All earth conductors of a 300 kVA outdoor transformer meet at one bar on the floor of its wiring space. Positions count from the middle of the case.

- Conductors: seven, up to 2/0 AWG, each with an M8 lug up to 24 mm wide. They are the frame's bonding strap, the 120 V centre tap, the earth electrode and one from each of four conduits.
- Access: the fitter works from the front.
- Floor: 2 mm steel with two 9 mm holes, 235 mm in front of the middle, 75 and 165 mm to the left.
- Room: conduit openings end 262 mm in front of the middle, and air slots begin at 157 mm. Neither may be covered.
- Fault: by estimate up to 33 kA flows from the centre tap to earth, until the protection trips.
- Damp outdoor air passes it.
- 300 a year.

An angle gives the lugs an upright face toward the fitter and stands on its own foot. I laser-cut it from 5 mm copper, bend it once and tin it, so the contact faces don't corrode in the damp air.

The upright leg is 60 mm high and 210 mm long, with seven 9 mm holes at 30 mm. Lugs 24 mm wide then keep 6 mm between them. The holes are 45 mm above the floor, clear of the nuts on the foot.

The foot is 45 mm wide and points forward. It ends 12 mm short of the conduit openings. Two 9 mm holes, 90 mm apart, match those in the floor.

Beside a lug hole the upright leg alone has (60 - 9) x 5 = 255 mm². At 33 kA that is 129 A/mm², which heats copper by roughly 100 K in a second.

The model, in build123d:

```python
"""Ground bar. Copper angle on the floor for seven M8 lugs: bonding strap, centre tap, earth electrode, and one from each conduit.

The front is -x and left is +y. The origin lies on the floor, at the middle of the upright leg's back:
205 mm in front of the middle of the case and 120 mm to the left.
"""

from build123d import *

PLATE, PLATE_R = 5, 5  # thickness and inside bend radius
CLEARANCE_HOLE = {6: 8, 8: 9, 10: 11, 12: 13.5}
GROUND_L, GROUND_W, GROUND_H, GROUND_GAUGE, GROUND_HOLE_Z = 210, 45, 60, 30, 45
GROUND_HOLES, GROUND_HOLE_PITCH, GROUND_BOLT_PITCH = 7, 30, 90


def beside(path, distance):
    """The corners of a path that runs so far to the left of the given one."""
    points = [Vector(*point) for point in path]
    lefts = [Vector(a.Y - b.Y, b.X - a.X).normalized() for a, b in zip(points, points[1:])]
    return [point + (a + b) * distance / (1 + a.dot(b)) for point, a, b in zip(points, [lefts[0], *lefts], [*lefts, lefts[-1]])]


def bent_section(plane, path, thickness, radius):
    """Section of bent stock. The path runs along one face through the sharp corners, with the metal to its left."""
    near, far = beside(path, 0), beside(path, thickness)
    with BuildSketch(plane) as section:
        Polygon(*near, *reversed(far), align=None)
        for k in range(1, len(path) - 1):
            turns_left = (near[k] - near[k - 1]).cross(near[k + 1] - near[k]).Z > 0
            inside, outside = (far[k], near[k]) if turns_left else (near[k], far[k])
            fillet(section.vertices().sort_by_distance(inside)[0], radius)
            fillet(section.vertices().sort_by_distance(outside)[0], radius + thickness)
    return section.sketch


with BuildPart() as bar:
    extrude(bent_section(Plane.XZ, [(-GROUND_W, 0), (0, 0), (0, GROUND_H)], PLATE, PLATE_R), GROUND_L / 2, both=True)
    with BuildSketch():
        with Locations((-GROUND_GAUGE, 0)), GridLocations(0, GROUND_BOLT_PITCH, 1, 2):
            Circle(CLEARANCE_HOLE[8] / 2)
    extrude(amount=PLATE, mode=Mode.SUBTRACT)
    with BuildSketch(Plane.YZ):
        with Locations((0, GROUND_HOLE_Z)), GridLocations(GROUND_HOLE_PITCH, 0, GROUND_HOLES, 1):
            Circle(CLEARANCE_HOLE[8] / 2)
    extrude(amount=-PLATE, mode=Mode.SUBTRACT)

result = bar.part
```
